Three pairs of rails run from front to rear in the upper frame of a dicing saw, between 30 mm square posts 478.5 mm apart: one pair carries the electrics shelf, one takes the door latches and a fan bracket, and one carries the roof. Shelf, bracket and roof lie on top and are held by M5 screws at 70, 240 and 410 mm from the front post (the bracket only by the first two), and the shelf with its load weighs about 25 kg, so allow 125 N at the middle of a rail. The doors' outer faces lie 20 mm outside the posts, and their latch tongues close 50 mm inside those faces, reaching 12 mm below the latch rails' top; 720 rails are needed a year.

I make one rail for all three levels, since length and screw positions are the same. It is 30 x 30 x 3 S235 tube, sawn to 478.5 mm and welded between the posts.

The latches set its width. A tongue closes 50 mm inside the door's face and the posts begin at 20, so a rail 30 wide puts its inner face exactly where the tongue bears, without a striker plate.

That section is ample for the shelf. With 125 N at mid-length the moment is 125 x 478.5 / 4 = 15 N m, about 7 N/mm² at the middle screw hole, and the sag is under 0.04 mm.

Three 7 mm holes on top, countersunk to 9, take M5 rivet nuts, because the 3 mm wall is too thin for a lasting thread. Some stay empty on the latch rails, which costs less than keeping a second kind of rail.

CAD program (CadQuery, mm):

```python
"""Top rail. z runs rearward from the front post's rear face, and y points up."""

import cadquery as cq

RIVET_NUTS = {5: (7, 9, 10), 6: (9, 11, 11)}
DEPTH = 960
SHEET = 1.5
TOP_TUBE = 30
TUBE_WALL = 3
TUBE_CORNER = 4.5
FRAME_Y1 = DEPTH - SHEET
WALL_Y = 420  # front face of the front posts
TOP_RAIL_HOLES = (520, 690, 860)

TOP_RAIL_L = FRAME_Y1 - WALL_Y - 2 * TOP_TUBE
w = TOP_TUBE
h = TOP_TUBE
length = TOP_RAIL_L

bore = (
    cq.Workplane("XY")
    .rect(w - 2 * TUBE_WALL, h - 2 * TUBE_WALL)
    .extrude(length)
    .edges("|Z")
    .fillet(TUBE_CORNER - TUBE_WALL)
)
tube = cq.Workplane("XY").rect(w, h).extrude(length).edges("|Z").fillet(TUBE_CORNER).cut(bore)

hole, head, _ = RIVET_NUTS[5]
result = (
    tube.copyWorkplane(cq.Workplane("ZX", origin=(0, h / 2, 0)))
    .pushPoints([(y - WALL_Y - TOP_TUBE, 0) for y in TOP_RAIL_HOLES])
    .cskHole(hole, head, 90, depth=TUBE_WALL)
)
```
